- Main chassis of a battery toy crawler, set at an angle to a second frame. 20,000 a year, for dry rooms.
- Datum: front axle; x back, y across, z up (mm).
- Axle: 3 mm hexagon, turning. Hubs start at y ±26.2; a wheel may carry 25 N.
- Hinge: 7.6 mm pins enter from both sides at x 84.2, z −17. Room for eyes: y 21.1 to 24. The gearbox comes from below with a 3.46 mm shaft on this axis.
- Gearbox seats, 2.6 mm screws from below: x 78, y ±18.5, z 4; and x 45.4, y −1, z −1.6.
- Cell holder: 6.4 mm feet at x 44.7, y ±11, z 5.2; 2 mm screws.
- Switch on top, z 6: x 22.5, 2 mm screws 15 apart, body 5.4 × 10.4.
- Angle lock: an M2.5 screw at x 77.6, z 16.9 clamps a 5 mm brace on y 0, and pulls with 62 N along x.

So many seats in one piece, 20,000 times a year, call for an injection moulding. ABS is tough enough and takes self-cut threads.

Two rails, 10.5 mm deep and 1.8 thick, carry a deck of 1.8. The axle runs in 3.7 mm bores about 3.4 long, thickened by bushes inside the rails.

The hinge eyes are plates about 2.3 mm thick at the bore, which is 7.72. A 3.8 mm slot opens each one downward, so that the gearbox's shaft can pass.

The lock lug takes a steel nut, pressed in, which stands 0.2 mm proud and bears on the brace. The pocket is 4.97 mm across flats, but an M2.5 nut may be only 4.82, and from a plain pocket it could drop out before the brace is fitted. So two opposite flats have crush ribs 0.11 mm high, which leave 4.75 between them: 0.07 less than the smallest nut. The pull acts 10.9 mm above the deck: 62 × 10.9 = 680 N mm. On a foot 9.6 long and 3.8 thick that is about 12 MPa, before its two gussets help. Two cross walls under the deck pass the moment to the rails.

Posts and bosses have pilots of 0.8 times the screw's diameter. Windows lighten the deck, and saw teeth hang under one rail.

The part in FreeCAD (millimetres):

```python
"""Long frame."""

import FreeCAD as App
import Part
from FreeCAD import Vector
from math import asin, cos, degrees, radians, sin, sqrt, tan

DRAFT, PIN_DRAFT = 1, 0.6
SLOPE = tan(radians(DRAFT))
WALL = 1.8
RIB = 1.2
LEAD_IN = 0.3
PLAY = 0.2
PILOT = 0.8  # of a tapping screw's diameter
SHAFT_BORE = 3.7
AXLE_SPAN = 85.9  # from the front axle to the hinge; a drive chain between the shafts there would be taut at 86.2
RAIL_Y, RAIL_INNER = 26, 24
RAIL_TOP, RAIL_BOTTOM = 6, -4.5
DECK_UNDER = RAIL_TOP - WALL
FLOOR_TOP = RAIL_BOTTOM + WALL
NOSE_X, NOSE_WALL_X, NOSE_WALL_TOP, NOSE_CHAMFER = -12, -9.6, 5, 3.5
RAMP_FOOT, RAMP_HEAD = 8, 17.5
NOSE_RIB_PITCH = 11.5
BUSH_D, BUSH_Y = 7, 22.5
LONG_END = 84.5
MID_Z = -17
MID_X = sqrt(AXLE_SPAN**2 - MID_Z**2)
POST_X, POST_Y, POST_D, POST_TOP = 78, 18.5, 6, 11.5
SAW_X, SAW_PITCH, SAW_DEPTH, SAW_TEETH = 21, 5, 5, 5
LONG_EYE = (21.3, 23.8)
LONG_RING = (9, 2)
LONG_EYE_ROOT = 73
EYE_BLEND = 3
EYE_SLOT = 3.8
END_WALL = 2
END_RIB_DEPTH = 3.4
END_WALL_Y = 16
LONG_RIB_X = 73.4
DECK_MARKS, DECK_MARK_D = [(31.2, 10.6), (37.7, 17.3)], 1.6
BEND = 58
BRACE_R = 34.5
BRACE_WIDTH = 5
LOCK_ANGLE = 40
LUG_X = MID_X - BRACE_R * sin(radians(LOCK_ANGLE - BEND / 2))
LUG_Z = MID_Z + BRACE_R * cos(radians(LOCK_ANGLE - BEND / 2))
LUG_R, LUG_THICK, LUG_FOOT, LUG_LEDGE_Y = 3.9, 3.4, 9.6, 7.6
LOCK_HOLE = 2.65
NUT_HEIGHT = 2
NUT_POCKET = 4.97
NUT_RIB, NUT_GRIP = 0.6, 4.75  # crush ribs on two flats of the pocket: their width, and the gap between them, since a nut may be only 4.82
YOKE_TUBE = 7.6
TUBE_TAPER = 0.1
TUBE_MOUTH = 18.4
HINGE_PLAY = 0.12


def polar(r, angle, centre=(0, 0)):
    return centre[0] + r * cos(radians(angle)), centre[1] + r * sin(radians(angle))


CASE_SPLIT = -1
EAR_DRAFT = 0.5
TONGUE_X = 45.4
TONGUE_TOP = -1.6
HOLDER_X = 44.7
HOLDER_SCREW_Y, HOLDER_FOOT, FOOT_SINK = 11, 6.4, 0.8
SWITCH_X = 22.5
SWITCH_HOLES = 15
SWITCH_BODY = (5.4, 10.4, 5)
SWITCH_SCREW = (2, 6)
HOLDER_SCREW = (2, 9.5)
MOUNT_SCREW = (2.6, 8)
SIDES = (-1, 1)


def level(z):
    return App.Placement(Vector(0, 0, z), App.Rotation())


def xz_plane(y=0):
    return App.Placement(Vector(0, y, 0), App.Rotation(Vector(1, 0, 0), 90))


def yz_plane(x=0):
    return App.Placement(Vector(x, 0, 0), App.Rotation(Vector(1, 1, 1), 120))


def outline(points, plane, radius=0):
    """A closed polygon on a plane, with its corners rounded."""
    corners = [plane.multVec(Vector(x, y, 0)) for x, y in points]
    if not radius:
        return Part.Face(Part.makePolygon(corners + corners[:1]))
    arcs = []
    for i, corner in enumerate(corners):
        a = (corners[i - 1] - corner).normalize()
        b = (corners[(i + 1) % len(corners)] - corner).normalize()
        half = a.getAngle(b) / 2
        reach = radius / tan(half)
        middle = corner + (a + b).normalize() * (radius / sin(half) - radius)
        arcs.append((corner + a * reach, middle, corner + b * reach))
    edges = []
    for arc, following in zip(arcs, arcs[1:] + arcs[:1]):
        edges.append(Part.Arc(*arc).toShape())
        edges.append(Part.LineSegment(arc[2], following[0]).toShape())
    return Part.Face(Part.Wire(edges))


def arched(points, crown, plane):
    """A polygon on a plane, closed by an arc through its crown."""
    corners = [plane.multVec(Vector(x, y, 0)) for x, y in points]
    arc = Part.Arc(corners[-1], plane.multVec(Vector(crown[0], crown[1], 0)), corners[0])
    return Part.Face(Part.Wire(Part.makePolygon(corners).Edges + [arc.toShape()]))


def oblong(x0, x1, y0, y1, plane, radius=0):
    return outline([(x0, y0), (x1, y0), (x1, y1), (x0, y1)], plane, radius)


def both_ways(face, amount):
    """A flat face extruded by an amount to each side."""
    normal = face.normalAt(0, 0)
    return face.translated(normal * -amount).extrude(normal * (2 * amount))


def block(x0, x1, y0, y1, z, depth, draft=DRAFT):
    """A block from z up or down by its depth, narrowing by the draft on the way."""
    y0, y1 = sorted((y0, y1))
    z0, z1 = sorted((z, z + depth))
    inset = abs(depth) * tan(radians(draft))
    low, high = (0, inset) if depth > 0 else (inset, 0)
    wedge = Part.makeWedge(x0 + low, z0, -y1 + low, -y1 + high, x0 + high,
                           x1 - low, z1, -y0 - low, -y0 - high, x1 - high)
    return wedge.rotated(Vector(0, 0, 0), Vector(1, 0, 0), 90)


def peg(d, z, depth, at, draft=0):
    """A round peg from z up or down by its depth, narrowing by the draft on the way."""
    r, length = d / 2, abs(depth)
    base, way = Vector(at[0], at[1], z), Vector(0, 0, 1 if depth > 0 else -1)
    if not draft:
        return Part.makeCylinder(r, length, base, way)
    return Part.makeCone(r, r - length * tan(radians(draft)), length, base, way)


def turned(points):
    """A solid of revolution about the z axis, from its half section."""
    return outline(points, xz_plane()).revolve(Vector(0, 0, 0), Vector(0, 0, 1), 360)


def sideways(shape, side, x=0, z=0):
    """Lay a shape's z axis along y, toward one side, and move it to x and z."""
    return shape.rotated(Vector(0, 0, 0), Vector(1, 0, 0), -side * 90).translated(Vector(x, 0, z))


def both_sides(half):
    """A polygon that is symmetric about the x axis, from its half on +y."""
    return half + [(x, -y) for x, y in reversed(half)]


def web(points, thick, plane):
    """A rib with its outline on an upright plane: thick at its first point, and thinner by the draft away from there."""
    root = points[0][1]
    tip = max((p[1] for p in points), key=lambda v: abs(v - root))
    beyond = tip + (1 if tip > root else -1)
    thin = thick / 2 - abs(beyond - root) * SLOPE
    across = plane * App.Placement(Vector(0, 0, 0), App.Rotation(Vector(0, 1, 0), 90))
    section = outline([(-thick / 2, root), (thick / 2, root), (thin, beyond), (-thin, beyond)], across)
    return both_ways(outline(points, plane), thick).common(both_ways(section, 200))


def bore(d, z0, z1, mouths=(True, True)):
    """The room of a round hole from z0 up to z1, with a lead-in at its open ends."""
    r = d / 2
    low = [(r + LEAD_IN, z0), (r, z0 + LEAD_IN)] if mouths[0] else [(r, z0)]
    high = [(r, z1 - LEAD_IN), (r + LEAD_IN, z1)] if mouths[1] else [(r, z1)]
    return turned([(0, z0), *low, *high, (0, z1)])


def cored(d, mouth, end, at):
    """The room that a drafted core pin leaves from its mouth to its end; d is its size halfway."""
    return peg(d + abs(end - mouth) * tan(radians(PIN_DRAFT)), mouth, end - mouth, at, PIN_DRAFT)


RAMP_DROP = WALL * 0.4  # how far the ramp's underside lies behind its top
DECK_SIDE = [(RAMP_FOOT - 1, RAIL_BOTTOM), (RAMP_FOOT + RAMP_DROP, RAIL_BOTTOM), (RAMP_HEAD + RAMP_DROP, DECK_UNDER)]
NOSE_SIDE = [(NOSE_X, 0), (NOSE_X + NOSE_CHAMFER, RAIL_BOTTOM)]
LEG_Y, PLATFORM_Y = 19.5, 13


def frame_hull(end):
    return block(NOSE_X, end, -RAIL_Y, RAIL_Y, RAIL_BOTTOM, RAIL_TOP - RAIL_BOTTOM)


def frame_room(end):
    """The room between the rails behind the nose, open downward."""
    depth = RAIL_TOP - RAIL_BOTTOM
    half = RAIL_INNER + depth * SLOPE
    return block(RAMP_FOOT, end + 2, -half, half, RAIL_BOTTOM, depth)


def frame_rails(end):
    """Two rails and the ribbed nose that carries an axle."""
    depth = RAIL_TOP - RAIL_BOTTOM
    nose_inner = RAIL_INNER - 0.1
    nose_room = NOSE_WALL_X + 1.5
    frame = frame_hull(end)
    frame = frame.makeFillet(0.6, [e for e in frame.Edges if e.BoundBox.ZMin > RAIL_TOP - 0.01 and e.BoundBox.XLength > 1])
    frame = frame.cut(block(nose_room, RAMP_FOOT + 2, -nose_inner, nose_inner, RAIL_TOP, FLOOR_TOP - RAIL_TOP))
    frame = frame.cut(block(NOSE_X - 2, NOSE_WALL_X + depth * SLOPE, -nose_inner, nose_inner, RAIL_TOP, -depth))
    frame = frame.cut(Part.makeBox(-NOSE_X, 2 * (nose_inner - 0.2), 2, Vector(NOSE_X, -nose_inner + 0.2, NOSE_WALL_TOP)))
    frame = frame.cut(frame_room(end))
    frame = frame.cut(both_ways(outline([*NOSE_SIDE, (NOSE_X - 1, RAIL_BOTTOM), (NOSE_X - 1, 0)], xz_plane()), RAIL_Y + 1))
    # gussets behind the nose wall
    for k in (-1, 0, 1):
        frame = frame.fuse(web([(nose_room - 0.5, FLOOR_TOP), (-2.4, FLOOR_TOP), (nose_room - 0.5, 2.6)], 1.4, xz_plane(k * NOSE_RIB_PITCH)))
    # axle bushes, with a window in the floor beside each
    for side in SIDES:
        bush = arched(
            [(-BUSH_D / 2, 0), (-BUSH_D / 2 - 0.1, FLOOR_TOP - 1), (BUSH_D / 2 + 0.1, FLOOR_TOP - 1), (BUSH_D / 2, 0)],
            (0, BUSH_D / 2), xz_plane(side * (BUSH_Y - 0.3)))
        frame = frame.fuse(bush.extrude(Vector(0, side * 2.3, 0)))
        frame = frame.cut(block(-BUSH_D / 2 - 0.6, BUSH_D / 2 + 0.6, side * 18, side * (BUSH_Y + 0.1), RAIL_TOP, -depth))
        frame = frame.cut(sideways(bore(SHAFT_BORE, BUSH_Y - 1, RAIL_Y, mouths=(False, True)), side))
    return frame


def frame_deck(end, side_windows):
    """The ramp and deck between the rails, less the windows along the rails."""
    edge = end - (RAIL_TOP - RAIL_BOTTOM) * SLOPE
    section = [*DECK_SIDE, (edge + WALL * SLOPE, DECK_UNDER), (edge, RAIL_TOP), (RAMP_HEAD, RAIL_TOP), (RAMP_FOOT, FLOOR_TOP), (RAMP_FOOT - 1, FLOOR_TOP)]
    deck = both_ways(outline(section, xz_plane()), RAIL_INNER + 0.6)
    for side in SIDES:
        for window in side_windows:
            deck = deck.cut(both_ways(outline([(x, side * y) for x, y in window], level(0), 1.2), 10))
    return deck


def nut_pocket(side):
    """The room of a lock nut and its screw in a lug; crush ribs grip the nut, which stands proud by the lug's play, and bears on the brace."""
    mouth, floor = BRACE_WIDTH / 2, BRACE_WIDTH / 2 + NUT_HEIGHT
    corner_r = NUT_POCKET / 2 / cos(radians(30))
    room = outline([polar(corner_r, 30 + 60 * k) for k in range(6)], level(mouth)).extrude(Vector(0, 0, NUT_HEIGHT))
    room = room.fuse(turned([(0, mouth), (NUT_POCKET / 2 + 0.5, mouth), (NUT_POCKET / 2 - 0.1, mouth + 0.6), (0, mouth + 0.6)]))
    room = room.fuse(peg(LOCK_HOLE, floor, LUG_LEDGE_Y - floor, (0, 0)))
    # its coned nose leads the nut in
    rib = turned([(0, floor), (NUT_RIB / 2, floor), (NUT_RIB / 2, floor - 1), (NUT_RIB / 2 - 0.15, floor - 1.5), (0, floor - 1.5)])
    for way in (-1, 1):
        room = room.cut(rib.translated(Vector(way * (NUT_GRIP + NUT_RIB) / 2, 0, 0)))
    return sideways(room, side, LUG_X, LUG_Z)


def brace_lug(side):
    """The upright that holds a lock screw's nut, with its two gussets."""
    face = BRACE_WIDTH / 2 + PLAY - (LUG_Z - RAIL_TOP - 2) * SLOPE
    section = arched(
        [(LUG_X - LUG_R, LUG_Z), (LUG_X - LUG_FOOT / 2, RAIL_TOP), (LUG_X + LUG_FOOT / 2, RAIL_TOP), (LUG_X + LUG_R, LUG_Z)],
        (LUG_X, LUG_Z + LUG_R), xz_plane())
    lug = both_ways(section, 10)
    lug = lug.common(block(LUG_X - 8, LUG_X + 8, side * face, side * (face + LUG_THICK + 0.4), RAIL_TOP, 20))
    for x in (LUG_X - 3.2, LUG_X + 3.2):
        lug = lug.fuse(web([(side * 4, RAIL_TOP), (side * 15.5, RAIL_TOP), (side * LUG_LEDGE_Y, LUG_Z - 2.5), (side * (LUG_LEDGE_Y - 0.1), LUG_Z - 0.2), (side * 4, LUG_Z - 0.2)], 1.5, yz_plane(x)))
    return lug.cut(nut_pocket(side))


def cross_wall(back, thick):
    """A cross member at the bend: as deep as the rails beside the hinge eyes, and shallow over the gearbox."""
    half = [(RAIL_INNER + 0.6, DECK_UNDER), (RAIL_INNER + 0.6, RAIL_BOTTOM), (END_WALL_Y + 0.2, RAIL_BOTTOM), (END_WALL_Y, DECK_UNDER - END_RIB_DEPTH)]
    wall = block(back - thick, back, -RAIL_Y, RAIL_Y, DECK_UNDER, RAIL_BOTTOM - DECK_UNDER, PIN_DRAFT)
    return wall.common(outline(half + [(-y, z) for y, z in reversed(half)], yz_plane()).extrude(Vector(100, 0, 0)))


def end_wall(end):
    return cross_wall(end + 1, END_WALL + 1).common(frame_hull(end))


def eye_bore(faces):
    """An eye's bore: the size of the slightly tapered hinge pin at the eye's outer face, with play."""
    return YOKE_TUBE + HINGE_PLAY - TUBE_TAPER * (LONG_EYE[1] - faces[1]) / (LONG_EYE[1] - TUBE_MOUTH)


def hinge_eye(side, faces, ring, root, end):
    """A plate that runs down from the deck to an eye that turns on a hinge pin, with a slot that lets the gearbox's shaft in from below."""
    r, centre, (inner, outer) = ring[0], (MID_X + ring[1], MID_Z), faces
    lean = 30 * tan(radians(EAR_DRAFT))
    front = 180 + degrees(asin((centre[0] - r - root - EYE_BLEND) / (RAIL_BOTTOM - EYE_BLEND - MID_Z)))
    # the plate's front edge meets the ring where it first crosses the circle
    knee = Vector(root + EYE_BLEND, RAIL_BOTTOM - EYE_BLEND, 0)
    meet = Vector(*polar(r, front, centre), 0)
    run = (knee - meet).normalize()
    meet = meet + run * (2 * (Vector(*centre, 0) - meet).dot(run))
    section = arched(
        [polar(r, 55, centre), (end, RAIL_BOTTOM), (end - (DECK_UNDER - RAIL_BOTTOM) * SLOPE, DECK_UNDER), (root - 0.3, DECK_UNDER), (root, RAIL_BOTTOM), (knee.x, knee.y), (meet.x, meet.y)],
        polar(r, 300, centre), xz_plane())
    eye = both_ways(section, 30)
    back = [(RAIL_INNER + 0.6, DECK_UNDER), (RAIL_INNER + 0.6, RAIL_BOTTOM), (outer, RAIL_BOTTOM), (outer, DECK_UNDER - 30)]
    plate = [(inner, DECK_UNDER), *back, (inner + lean, DECK_UNDER - 30)]
    eye = eye.common(both_ways(outline([(side * y, z) for y, z in plate], yz_plane()), 100))
    room = bore(eye_bore(faces), inner - 1, outer, mouths=(False, True))
    eye = eye.cut(sideways(room, side, MID_X, MID_Z))
    return eye.cut(both_ways(eye_slot(EYE_SLOT), 30))


def eye_slot(width):
    return outline([(MID_X - width / 2, MID_Z), (MID_X + width / 2, MID_Z), (MID_X + width / 2 + 0.4, 2 * MID_Z), (MID_X - width / 2 - 0.4, 2 * MID_Z)], xz_plane())


def deck_post(x, y):
    foot = Part.makeCone(POST_D / 2 + 0.7, POST_D / 2, 0.8, Vector(x, y, RAIL_TOP))
    post = Part.makeCone(POST_D / 2, POST_D / 2 - 0.2, POST_TOP - RAIL_TOP - 0.8, Vector(x, y, RAIL_TOP + 0.8))
    post = post.makeFillet(0.9, [e for e in post.Edges if e.CenterOfMass.z > POST_TOP - 0.01])
    return foot.fuse(post)


NOSE_WINDOW = both_sides([(4, 11.2), (6.5, 11.2), (13, 5.5)])
OUTSIDE = RAIL_Y + 2
LEG_WINDOW = [(RAMP_FOOT - 3, OUTSIDE), (RAMP_FOOT - 3, LEG_Y + 2.8), (15, PLATFORM_Y)]


def ear_seat(side):
    """The height at which a gearbox ear meets its post."""
    return DECK_UNDER - (POST_Y - side * CASE_SPLIT) * tan(radians(EAR_DRAFT))


def make_long_frame():
    frame = frame_rails(LONG_END)
    frame = frame.fuse(frame_deck(LONG_END, [[*LEG_WINDOW, (30, PLATFORM_Y), (45.5, OUTSIDE)], [(51, OUTSIDE), (51, 8.8), (70, 15.8), (70, OUTSIDE)]]))
    switch_room = SWITCH_BODY[1] / 2 + PLAY
    switch_window = both_sides([(SWITCH_X - SWITCH_BODY[0] / 2 - PLAY, switch_room), (30, switch_room), (39, 14)])
    for window, radius in ((NOSE_WINDOW, 1.2), (switch_window, 0.4), (both_sides([(53, 3), (70.5, 8.7)]), 1.2)):
        frame = frame.cut(both_ways(outline(window, level(0), radius), 10))
    for side in SIDES:
        frame = frame.cut(oblong(LUG_X - 2.4, LUG_X + 2.4, side * 6.6, side * 14, level(0), 1.2).extrude(Vector(0, 0, 10)))
        # posts for the gearbox, screwed from below
        at = (POST_X, side * POST_Y)
        frame = frame.fuse(deck_post(*at))
        frame = frame.fuse(peg(POST_D, DECK_UNDER, ear_seat(side) - DECK_UNDER, at))
        frame = frame.cut(cored(PILOT * MOUNT_SCREW[0], DECK_UNDER - 0.5, POST_TOP - 1, at))
        # switch bosses
        at = (SWITCH_X, side * SWITCH_HOLES / 2)
        frame = frame.fuse(peg(4, DECK_UNDER, -7.5, at, DRAFT))
        frame = frame.cut(cored(PILOT * SWITCH_SCREW[0], RAIL_TOP, -2, at))
        # seats for the holder's feet
        at = (HOLDER_X, side * HOLDER_SCREW_Y)
        frame = frame.fuse(peg(4.4, DECK_UNDER, -6, at, DRAFT))
        frame = frame.cut(peg(HOLDER_FOOT + PLAY, RAIL_TOP, -FOOT_SINK, at))
        frame = frame.cut(cored(PILOT * HOLDER_SCREW[0], RAIL_TOP - FOOT_SINK, -0.6, at))
        frame = frame.fuse(hinge_eye(side, LONG_EYE, LONG_RING, LONG_EYE_ROOT, LONG_END))
        # round marks on the struts
        for x, y in DECK_MARKS:
            frame = frame.cut(peg(DECK_MARK_D, RAIL_TOP, -0.25, (x, side * y)))
        # low kerb along each side of the gearbox deck
        kerb = oblong(73, LONG_END - 1, side * (RAIL_INNER - 0.6), side * (RAIL_INNER + 0.6), level(RAIL_TOP), 0.5)
        frame = frame.fuse(kerb.extrude(Vector(0, 0, 0.4)))
    # boss for the gearbox's tongue
    at = (TONGUE_X, CASE_SPLIT)
    frame = frame.fuse(peg(POST_D, DECK_UNDER, TONGUE_TOP - DECK_UNDER, at, DRAFT))
    frame = frame.cut(cored(PILOT * MOUNT_SCREW[0], TONGUE_TOP, RAIL_TOP - RIB, at))
    frame = frame.fuse(brace_lug(-1))
    frame = frame.fuse(end_wall(LONG_END))
    frame = frame.fuse(cross_wall(LONG_RIB_X, WALL))
    # saw teeth under the near rail
    for k in range(SAW_TEETH):
        x = SAW_X + k * SAW_PITCH
        tooth = [(x, RAIL_BOTTOM), (x + SAW_PITCH - 0.3, RAIL_BOTTOM), (x + 1.2, RAIL_BOTTOM - SAW_DEPTH), (x + 0.3, RAIL_BOTTOM - SAW_DEPTH)]
        frame = frame.fuse(web(tooth, 1.7, xz_plane(-(RAIL_Y - 0.9))))
    return frame.removeSplitter()


result = make_long_frame()
Part.show(result)
```
